This float fills the space beside a battery housing in a robot that dives to 100 m, and must lift at least 1.3 N in fresh water. It stands on a 10 mm plastic plate. Take the plate's top as zero height, and measure sideways from the housing's axis, which lies 38 mm up. The housing's end rims, 47 mm in radius, slide past lengthwise when it is taken out. A neighbouring float begins 93 mm out, and a 6 mm cable must pass between the two. Screw tips hang down to 88 mm above the plate. Fore and aft, a clamp and a post each stand 41 mm from the float's middle, which lies 64 mm out. Each robot has one on either hand, so 60 are needed a year.

Every millimetre of height helps here, because lift placed high keeps the robot upright. I take the block up to 86 mm, 2 mm under the screw tips. It is 32 mm wide, from 48 to 80 mm out, which leaves 1 mm to the sliding rims and 13 mm for the cable. At 74 mm long it stands 4 mm clear at each end.

Rigid closed-cell foam rated for 100 m, at 150 kg/m³, is milled from slab with 10 mm corners. What is left after drilling is 0.179 litres, which lifts 0.179 x 0.85 x 9.81 = 1.5 N.

Two screws 40 mm apart hold it down. Their heads sit 35 mm up, at the bottom of 14 mm bores, so that a 45 mm screw reaches through the full 10 mm of the plate. Screws from the top would have to be twice as long.

The part in build123d (millimetres):

```python
"""Battery buoyancy block, about its own middle: x = 0 lies 64 mm out from the housing's axis, and z = 0 is the plate's top."""

from build123d import *

CUT = Mode.SUBTRACT
FOAM_SEAT = 35
BATTERY_FOAM = (32, 74, 86)
BATTERY_FOAM_SCREWS = [(0, 20), (0, -20)]
FOAM_CORNER, FOAM_BORES = 10, (6, 14)


def rod(start, end, d):
    start, end = Vector(start), Vector(end)
    return Solid.make_cylinder(d / 2, (end - start).length, Plane(start, z_dir=end - start))


def foam_outline(size):
    with BuildSketch() as outline:
        RectangleRounded(*size[:2], FOAM_CORNER)
    return outline.sketch


size = BATTERY_FOAM
screws = BATTERY_FOAM_SCREWS

with BuildPart() as foam:
    extrude(foam_outline(size), size[2])
    add([bore for p in screws for bore in (rod((*p, 0), (*p, FOAM_SEAT), FOAM_BORES[0]), rod((*p, FOAM_SEAT), (*p, size[2]), FOAM_BORES[1]))], mode=CUT)

result = foam.part
```
